Dirty air comes up a pipe, passes a dust bin and filter, and goes down to a fan. This part makes both turns under a steel deck. Datum: deck underside z = 0, robot centre x = y = 0, y ahead.

- Bin wall at y = 20, with ports from z = −55 to −20: dirt at x = −31 to 13, clean air at x = 56 to 88. A soft 4 mm gasket goes between.
- Pipe from below: 44 mm outside, 40.4 bore, at (−9, 64).
- Dirt elbow, a separate moulding, glued in over the pipe's mouth: x = −35 to 17, y = 26 to 87, from the box's floor up to z = −18.
- Fan below: 76 mm, inlet 36, at (64, 68), three M3 on a 58 mm circle, 260 g.
- Reed switch 6 × 20, upright at (34, 30). The fan runs only while it feels the filter in the bin.
- Deck: M4 threads at (−46, 34), (114, 34), (−20, 118), (85, 118); a 3 mm foam gasket.
- A computer stands left of x = −54 from y = 41 on.

Fingers must not reach the fan through the bin opening. 1,000 a year.

Two air paths must stay apart, so the box has two rooms with a wall between them at x = 20, 1.8 mm thick at the rim and, with the draft, 3.1 at the floor. It is open at the top, where the deck and the gasket close it, and the mould's core forms both rooms in one pull. ABS with outer walls of 2 to 2.7 mm and a 2.5 mm floor carries the light fan.

The face towards the bin is flat and stands at y = 23. That leaves 3 mm for the 4 mm gasket, a squeeze of a quarter. The dirt port is fully open; the clean port is a grille of four slots 6.65 mm wide, which keeps fingers out. One slide forms them all. The grille guards only this port: with the bin out, a hand also reaches under the floor to the fan's own outlets, 16 × 12 mm, which this part leaves open. There only the reed switch protects, as it stops the fan when the filter leaves; the impeller still runs down for a moment. So the need is missed: a finger can enter an outlet, and the impeller turns 5 mm behind it. A band of stainless wire mesh, 1 mm wire with 4 mm openings, must be clamped round the fan's housing over the outlets. Of the nine outlets' 1,730 mm² it leaves 64%, about 1,100, still more than the inlet's 1,020.

Four ears take the screws from below. Small bosses on them touch the deck and hold the rim 2 mm under it, so the foam is squeezed by a third however hard the screws are driven.

Below the floor, sockets 14 mm deep hold the pipe and the reed switch.

The part in CadQuery (millimetres):

```python
"""Air box. Two rooms under the deck: one holds the elbow from the riser to the bin, the other leads the filtered air down to the fan. z = 0 is the ground under the robot; the deck's underside is at z = 303."""

import math
import cadquery as cq

WALL = 3  # outer mouldings
THIN = 2.5  # inner mouldings
RIB = 1.8
DRAFT = 1  # degrees
FILLET = 1.2  # inside corners of the mouldings
CLEAR = {2: 2.4, 3: 3.4, 4: 4.5, 5: 5.5, 6: 6.6}  # clearance holes, by thread
DECK_Z = 303
ROLLER_Y = 64
DUCT_X = -9
PORTS, PORT_Z = [(-31, 13), (56, 88)], (248, 283)  # dirt in, clean air out
GRILLE_SLOTS = 4  # in the air box's clean-air port, each under 7 wide
REED = (6, 20)
REED_AT = (34, 30)
BOX_X0, BOX_X1, BOX_Y0, BOX_Y1, BOX_Z0, BOX_Z1, BOX_SPLIT = -40, 108, 23, 112, 244.5, 301, 20
BOX_EARS = [(-46, 34), (114, 34), (-20, 118), (85, 118)]
RISER_D = 44
RISER_WALL = 1.8
RISER_SOCKET = 14
FAN_AT = (64, 68)
FAN_INLET = 36
FAN_PCD = 58
UP = (0, 0, 1)
DOWN = (0, 0, -1)


def tan(degrees):
    return math.tan(math.radians(degrees))


def polar(r, degrees):
    return r * math.cos(math.radians(degrees)), r * math.sin(math.radians(degrees))


def boss(root, direction, d, length, bore=0, draft=DRAFT):
    """A drafted round boss that stands on its root, d across at its tip; the bore is that wide at its root."""
    piece = cq.Workplane(obj=cq.Solid.makeCone(d / 2 + length * tan(draft), d / 2, length, root, direction))
    if bore:
        piece = piece.cut(cq.Solid.makeCone(bore / 2, bore / 2 + length * tan(draft / 2), length, root, direction))
    return piece


BOX_FLOOR, EAR_Z = BOX_Z0 + THIN, DECK_Z - 4
FAN_SCREWS = [(FAN_AT[0] + x, FAN_AT[1] + y) for x, y in (polar(FAN_PCD / 2, 90 + 120 * k) for k in range(3))]


def air_box_rooms():
    rooms = []
    y0, y1 = BOX_Y0 + 2, BOX_Y1 - THIN
    height = BOX_Z1 - BOX_FLOOR
    lean = height * tan(0.7)
    for x0, x1 in ((BOX_X0 + THIN, BOX_SPLIT - 0.9), (BOX_SPLIT + 0.9, BOX_X1 - THIN)):
        floor = cq.Sketch().rect(x1 - x0 - 2 * lean, y1 - y0 - 2 * lean).vertices().fillet(2 - lean)
        top = cq.Sketch().rect(x1 - x0, y1 - y0).vertices().fillet(2)
        rooms.append(
            cq.Workplane("XY", origin=((x0 + x1) / 2, (y0 + y1) / 2, BOX_FLOOR))
            .placeSketch(floor, top.moved(cq.Location((0, 0, height))))
            .loft(ruled=True)
            .edges("<Z")
            .fillet(FILLET)
        )
    return rooms


def air_box_ports():
    """The dirt port is open; the clean-air port is a grille, which keeps fingers from the impeller."""
    x0, x1 = PORTS[1]
    pitch = (x1 - x0 + RIB) / GRILLE_SLOTS
    openings = [(*PORTS[0], 4)] + [(x0 + k * pitch, x0 + (k + 1) * pitch - RIB, 2) for k in range(GRILLE_SLOTS)]
    return [
        cq.Workplane("XZ", origin=((a + b) / 2, BOX_Y0, sum(PORT_Z) / 2))
        .rect(b - a, PORT_Z[1] - PORT_Z[0])
        .extrude(-WALL - 1)
        .edges("|Y")
        .fillet(r)
        for a, b, r in openings
    ]


def box_section(g):
    points = [(BOX_X0 + g, BOX_Y0), (BOX_X1 - g, BOX_Y0), (BOX_X1 - g, BOX_Y1 - g), (BOX_X0 + g, BOX_Y1 - g)]
    return cq.Sketch().polygon(points + points[:1]).vertices(">Y").fillet(4)


lean = (BOX_Z1 - BOX_Z0) * tan(0.7)
box = (
    cq.Workplane("XY", origin=(0, 0, BOX_Z0))
    .placeSketch(box_section(lean), box_section(0).moved(cq.Location((0, 0, BOX_Z1 - BOX_Z0))))
    .loft(ruled=True)
    .faces("<Z")
    .edges("not <Y")
    .fillet(FILLET + THIN)  # the gasket's face stays flat
)

for x, y in BOX_EARS:
    ear = (
        cq.Workplane("XY", origin=(x, y, EAR_Z))
        .rect(*((14, 16) if y > BOX_Y1 else (16, 14)))
        .extrude(BOX_Z1 - EAR_Z)
        .edges("|Z")
        .fillet(3)
    )
    box = box.union(ear).union(boss((x, y, BOX_Z1), UP, 9, DECK_Z - BOX_Z1))

for room in air_box_rooms():
    box = box.cut(room)

box = box.union(boss((DUCT_X, ROLLER_Y, BOX_Z0), DOWN, RISER_D + 4.5, RISER_SOCKET, RISER_D + 0.1))
box = box.edges("%CIRCLE").edges(cq.selectors.RadiusNthSelector(-1)).fillet(FILLET)
box = box.union(boss((*REED_AT, BOX_Z0), DOWN, REED[0] + 2 * RIB, RISER_SOCKET, REED[0] + 0.1))

for d, spots in ((RISER_D - 2 * RISER_WALL, [(DUCT_X, ROLLER_Y)]), (FAN_INLET, [FAN_AT]), (CLEAR[3], FAN_SCREWS)):
    box = box.cut(cq.Workplane("XY", origin=(0, 0, BOX_Z0)).pushPoints(spots).circle(d / 2).extrude(THIN))

box = box.cut(
    cq.Workplane("XY", origin=(0, 0, EAR_Z)).pushPoints(BOX_EARS).circle(CLEAR[4] / 2).extrude(DECK_Z - EAR_Z)
)

for port in air_box_ports():
    box = box.cut(port)

result = box
```
